One servo works the whole elevator of our delivery drone, and we want as much torque from it as its travel allows. Design the lever on the elevator. We need 100 a year.

Datum is the elevator's hinge axis. The surface is 12 mm thick there and tapers evenly to 1.2 mm at 60 mm behind; its flank is plain ASA.

The servo's axis lies 52 mm ahead of the datum and 2 mm above it. Its arm is 22 mm long, stands upright at neutral, and may swing 45 degrees each way. It gives 1.2 N m at most. A rod with M2 ball links joins arm and lever; its ball is screwed to the lever's side with an M2 screw into a brass insert 3 mm across and 4 mm long.

The elevator must move 25 degrees each way. Outdoor use, with salt spray.

A taller lever multiplies the servo's torque and uses up its swing. At 34 mm, 25 degrees of elevator takes about 43 degrees of servo at the worse end, just inside the limit. Peak torque at neutral becomes 1.2 x 34 / 22 = 1.85 N m.

The eye stands directly over the hinge axis, so the servo's swing is nearly alike both ways, about 39 and 43 degrees. The leverage is less even, because the rod climbs 10 mm to the eye: at full travel the peak torque is about 2.0 N m with the eye forward and 2.6 N m with it aft. Its 3 mm hole takes the insert, and the blade is 4 mm thick to match the insert's length.

Near the end of travel the rod can push with about 100 N. The blade therefore widens from the eye down to 21 mm at its foot, and bending in its own plane stays near 11 MPa. The ball is 5 mm wide, so the rod acts 4.5 mm beside the blade's middle and bends it sideways too. Together that makes about 19 MPa some 9 mm below the eye, still under half of the 45 MPa or so at which sintered PA12 fails.

The foot is 25 x 18 mm and 1.2 mm thick. It slopes with the elevator's flank, which gives 450 mm² for the glue and leaves the thin skin undrilled.

I sinter it in PA12 and dye it black: the sloped foot and upright blade come out as one piece without a mould.

CAD program (CadQuery, mm):

```python
"""Tall horn."""

import cadquery as cq

SEAM = 0.09  # glue line between the foot and the elevator's flank
FLAP_CHORD = 60
FLAP_NOSE = 12
FLAP_EDGE = 1.2
TALL_HORN = 34
height = TALL_HORN

r = FLAP_NOSE / 2
seat = lambda x: r - (r - FLAP_EDGE / 2) * x / FLAP_CHORD + SEAM

foot = (
    cq.Workplane("XZ")
    .polyline([(1, seat(1)), (26, seat(26)), (26, seat(26) + 1.2), (1, seat(1) + 1.2)])
    .close()
    .extrude(9, both=True)
)
web = (
    cq.Workplane("XZ")
    .polyline([(1, seat(1) + 1), (22, seat(22) + 1), (3.5, height + 1.5), (-3.8, height - 1)])
    .close()
    .extrude(2, both=True)
)
eye = cq.Workplane("XZ").moveTo(0, height).circle(4).extrude(2, both=True)
bore = cq.Workplane("XZ").moveTo(0, height).circle(1.5).extrude(3, both=True)

result = foot.union(web).union(eye).cut(bore)
```
